Two of these keep a press ram from turning, one on each side of its piston. Datum: the ram's axis.

Each sits in a steel keyway 12 mm wide whose flat floor lies 33 mm from the axis, with two M4 threads 16 mm apart and 7 mm deep. It runs in a groove of a steel tube: also 12 mm wide, open from 38.25 mm and with its floor at 42 mm. The ram may have at most 0.1° of play either way.

At peak the ball nut turns the ram with 20 N m, so each takes about 250 N on its flank. It slides 200 mm strokes at up to 300 mm/s, with grease, for millions of cycles. It should wear before the tube does, and be replaceable. 600 a year.

Wear belongs on the cheap, replaceable piece, so the key is phosphor bronze against the steel groove, milled from bar.

It is 11.94 mm wide. The 0.06 mm of play in the groove lets the ram turn 0.04° either way (0.03 / 39.7). If the key also shifts in its keyway, that becomes 0.09°, still within the limit.

The height of 8.5 mm brings its top to 41.5 mm from the axis, 0.5 mm short of the groove's floor, so only the flanks bear. The length is 32 mm with round ends, which leaves 20 mm of straight flank. The tube's bore is round, so the groove's flanks, 6 mm off its middle, begin 37.8 mm from the axis (√(38.25² − 6²)). Up to the key's chamfer that makes 3.4 mm of bearing height, and 250 N makes 3.7 MPa.

Two M4 heads sink into counterbores 4.4 mm deep and stay below the key's top. They leave almost 2 mm of bronze on each side. Chamfers of 0.3 mm lead grease under the edges.

The model, in build123d:

```python
"""Sliding key. Its underside, at z = 0, lies on the keyway's floor, 33 mm from the ram's axis; z points away from that axis and x runs along it."""

from build123d import *

RUN = 0.06  # off a sliding diameter or width
CLEAR = {4: 4.5, 6: 6.6, 8: 9, 10: 10.5}  # clearance holes
SINK = {4: (8, 4.4), 6: (11, 6.8)}  # counterbores: diameter, depth
GROOVE_W = 12
SLIDER_L = 32
SLIDER_H = 8.5
SLIDER_SCREW_PITCH = 16


def at_height(points, z):
    return [(x, y, z) for x, y in points]


SLIDER_SCREWS = [(-SLIDER_SCREW_PITCH / 2, 0), (SLIDER_SCREW_PITCH / 2, 0)]

with BuildPart() as key:
    with BuildSketch():
        SlotOverall(SLIDER_L, GROOVE_W - RUN)
    extrude(amount=SLIDER_H)
    chamfer(key.edges().group_by(Axis.Z)[0] + key.edges().group_by(Axis.Z)[-1], 0.3)
    with Locations(*at_height(SLIDER_SCREWS, SLIDER_H)):
        CounterBoreHole(CLEAR[4] / 2, SINK[4][0] / 2, SINK[4][1])

result = key.part
```
